Stop people from lowering a battery pack into its box the wrong way round: its connector would miss the socket. The pack weighs 12 kg and may be dropped on whatever stops it, so allow for 1.2 kN.

The pack's bottom has a tongue at one end only. Turned wrongly, that tongue comes down along the box's front wall, from 15 to 45 mm to one side of the pack's centreline, and its tip passes 1.5 mm from the wall. Turned rightly, a plain end passes there, 7 mm from the wall; guide pads keep it at least 6 mm away. Near the top of that end, 35 mm from the centreline on the same side, a lid screw's head stands out 1.65 mm. With the pack seated, the head's lower edge is 7.85 mm below the wall's top edge. The pads take up 50 to 74 mm from the centreline.

The wall is 3 mm mild steel, and its top edge is the box's mouth. The pack should stop while most of it still stands out. One is needed per box, 300 a year.

All that is needed is a block in the tongue's way that the right end clears. Between the tongue's tip at 1.5 mm and the guided pack at 6 mm, a 5 mm thickness catches 3.5 mm of the tongue, or 2.5 at the end of the pack's play, and never touches a pack that goes in properly.

So it is a plain strip of 5 mm S235, laser cut, 20 x 72 mm with 1 mm corners. The 20 mm width lies inside the tongue's 30, with 5 mm to spare at each side, and well clear of the pads.

It stands upright on the wall, with its upper end 10 mm below the mouth. It must not sit higher: at the end of the pack's play the lid screw's head comes within 4.35 mm of the wall, and would land on the 5 mm strip. At 10 mm the seated head stays 2 mm above it. The tongue lands on that end, and the blow runs down the length of the strip. The two 72 mm sides give room for welds, which take the 1.2 kN in shear. There is nothing to bend or thread, and it fits either way up.

CAD program (FreeCAD, mm):

```python
"""Pack key."""

import FreeCAD as App
import Part
from FreeCAD import Vector

DECK_T = 5
KEY_W = 20
KEY_H = 72
CORNER_R = 1

key = Part.makeBox(KEY_W, KEY_H, DECK_T, Vector(-KEY_W / 2, -KEY_H / 2, 0))
corners = [
    e
    for e in key.Edges
    if abs(e.Vertexes[0].X - e.Vertexes[-1].X) < 1e-6
    and abs(e.Vertexes[0].Y - e.Vertexes[-1].Y) < 1e-6
]
key = key.makeFillet(CORNER_R, corners)

result = key
Part.show(result)
```
